On a winding machine, a hand wheel sets the height of a sensor that ends winding at the chosen core diameter. The column carries the wheel's upright screw and guides its nut.

Datum: the screw's axis, at the lower edge of the bracket; x to the front, z up.

- Bracket: two cheeks 4.76 mm thick and 114 mm high, with inner faces 49 mm apart. M5 x 12 screws pass each cheek at x = -10, z = 8 and 106.
- Screw: M10, put in from below. A 15.9 mm collar stays under the column; the top journal is 7.95 mm. The wheel's hub starts at z = 114.2.
- An O-ring, bore 14 mm and cord 2.5 mm, brakes the hub.
- Nut: 20 mm wide, 24 mm high, from x = -10 forward; seen from the front, its corners are rounded to 5.5 mm. It must not turn, and needs 60 mm of travel with a stop at each end, its middle going from z = 26 to 86.
- Hand torque 1.6 N m.
- 30 a year.

One block can be bearing, guide and stop at once, so nothing has to be lined up at assembly. I mill it from S235 flat bar, 41 x 49 x 114 mm, which fills the gap between the cheeks.

A way 20.1 mm wide is cut in from the front and leaves a 10 mm back wall. The nut is 20 mm wide, so it slides but can't turn, and the sensor on it keeps its aim. The way is 84 mm high: 24 mm of nut and 60 mm of travel. Its ends are the stops.

The solid ends hold the screw. The lower hole is 10.1 mm, because the M10 thread must pass through it from below; the upper one is 8 mm for the journal. Collar and hub then hold the screw lengthwise with 0.2 mm of play.

A recess of 19 mm round the upper hole, 1.8 mm deep, holds the O-ring under the hub. The M5 threads sit in the solid ends, clear of the way.

The model, in FreeCAD:

```python
"""Gauge column. The brief's datum lies at x = 84, y = -99.5, z = 133 here; the axes point the same way."""

import FreeCAD as App
import Part
from FreeCAD import Vector

PITCH = {3: 0.5, 4: 0.7, 5: 0.8, 6: 1, 8: 1.25, 10: 1.5, 12: 1.75, 16: 2, 20: 2.5}


class Screws:
    """A set of like screws. way: where the shanks point; seat: the level of the heads' bearing face on that axis;
    spots: their places on the other two axes; grip: from the seat to the tapped piece."""

    def __init__(self, d, length, way, seat, spots, grip):
        self.d = d
        self.length = length
        self.way = way
        self.seat = seat
        self.spots = spots
        self.grip = grip


def span(size, middle=0):
    return (middle - size / 2, middle + size / 2)


def extent(pair):
    return pair[1] - pair[0]


def grid(us, vs):
    return [(u, v) for u in us for v in vs]


PL5 = 4.76
FRICTION_SEAT = (19, 2)
GAUGE_AT, GAUGE_X, GAUGE_W, GAUGE_Z = (84, -99.5), (63, 104), 49, (133, 247)
GAUGE_NUT_Z, GAUGE_NUT_H, GAUGE_NUT_W, GAUGE_RANGE = 202, 24, 20, (-43, 17)
GAUGE_CHEEK_HOLES = grid([74], (141, 239))
GAUGE_CHEEK_SCREWS = [Screws(5, 12, way, GAUGE_AT[1] + side * (GAUGE_W / 2 + PL5), GAUGE_CHEEK_HOLES, PL5) for side, way in ((-1, "+Y"), (1, "-Y"))]
WHEEL_Z = (GAUGE_Z[1] + 0.2, GAUGE_Z[1] + 26)


def point(axis, level, spot=(0, 0)):
    """The point at level on an axis; spot is (y, z) for X, (x, z) for Y and (x, y) for Z."""
    u, v = spot
    return {"X": Vector(level, u, v), "Y": Vector(u, level, v), "Z": Vector(u, v, level)}[axis]


def block(xs, ys, zs):
    return Part.makeBox(extent(xs), extent(ys), extent(zs), Vector(xs[0], ys[0], zs[0]))


def bores(shape, axis, d, levels, spots=((0, 0),)):
    for spot in spots:
        shape = shape.cut(Part.makeCylinder(d / 2, abs(extent(levels)), point(axis, min(levels), spot), point(axis, 1)))
    return shape


def depths(s, start, end):
    sign = 1 if s.way[0] == "+" else -1
    return (s.seat + sign * start, s.seat + sign * end)


def tap(shape, s):
    """Blind tapped holes for a set of screws, with the tap drill's run-out."""
    pitch = PITCH[s.d]
    end = s.length + 2 * pitch
    shape = bores(shape, s.way[1], s.d, depths(s, s.grip, end), s.spots)
    return bores(shape, s.way[1], round(s.d - pitch + 0.01, 1), depths(s, end, end + 2 * pitch), s.spots)


def friction_seat(shape, axis, knob_back, spot):
    return bores(shape, axis, FRICTION_SEAT[0], (knob_back - FRICTION_SEAT[1], knob_back), [spot])


way = (GAUGE_NUT_Z - GAUGE_NUT_H / 2 + GAUGE_RANGE[0], GAUGE_NUT_Z + GAUGE_NUT_H / 2 + GAUGE_RANGE[1])
p = block(GAUGE_X, span(GAUGE_W, GAUGE_AT[1]), GAUGE_Z)
slot = block((GAUGE_AT[0] - 11, GAUGE_X[1]), span(GAUGE_NUT_W + 0.1, GAUGE_AT[1]), way)
slot = slot.makeFillet(5, [e for e in slot.Edges if abs(e.Vertexes[0].X - e.Vertexes[-1].X) > 1])
p = p.cut(slot)
p = bores(p, "Z", 10.1, (GAUGE_Z[0], way[0]), [GAUGE_AT])
p = bores(p, "Z", 8, (way[1], GAUGE_Z[1]), [GAUGE_AT])
p = friction_seat(p, "Z", WHEEL_Z[0], GAUGE_AT)
for screws in GAUGE_CHEEK_SCREWS:
    p = tap(p, screws)

result = p
Part.show(result)
```
